- Keeps seedling mats from jumping off a planter's steep tray, without crushing the leaves.
- Two for each of six lanes: 1,200 a year.
- Datum: u up the tray's slope, n out from its face.
- Held by two 10 mm steel cross bars, with centres at u = 60, n = 128 and at u = 581, n = 200.
- The mats' soil surface is at n = 29. Above u = 560 the tray curves away from n.
- Mats slide down from above and must pass under it freely. Hold-down is wanted from about u = 80 to 680.
- Leaves stand up to 150 mm high and must slip past on both sides.
- A bump presses a mat against it with 15 N, spread along its length.
- Wet leaves and soil all season.

Leaves must part round it, so it should be thin, round and smooth: 5 mm steel wire, bent in one plane.

The long run lies at n = 50 from u = 60 to 684. Its underside is 18.5 mm above the soil, so a mat slides freely but cannot climb out. At the lower end the wire turns straight up and meets the first bar's underside. At the upper end it folds back and slopes up to the second bar. That leaves a rounded nose, with its outside at u = 686.5, where the tray already curves away and the gap for an arriving mat is wider.

As a beam between its ends, the run sees 15 N x 624 mm / 8 = 1.17 N m. On a modulus of 12.3 mm³ that is 95 MPa, with about 7 mm of spring.

Three bends of 12 mm radius suit a wire bender. Both ends butt on the bars and are resistance welded, and the whole retainer is then coated.

The part in CadQuery (millimetres):

```python
"""Retainer rod."""

import cadquery as cq

RETAINER = [(581, 0, 195), (581, 0, 175), (700, 0, 50), (60, 0, 50), (60, 0, 123)]
d = 5
radius = 12

path = cq.Wire.makePolygon([cq.Vector(*p) for p in RETAINER]).fillet(radius)

result = cq.Workplane("XY", origin=RETAINER[0]).circle(d / 2).sweep(path)
```
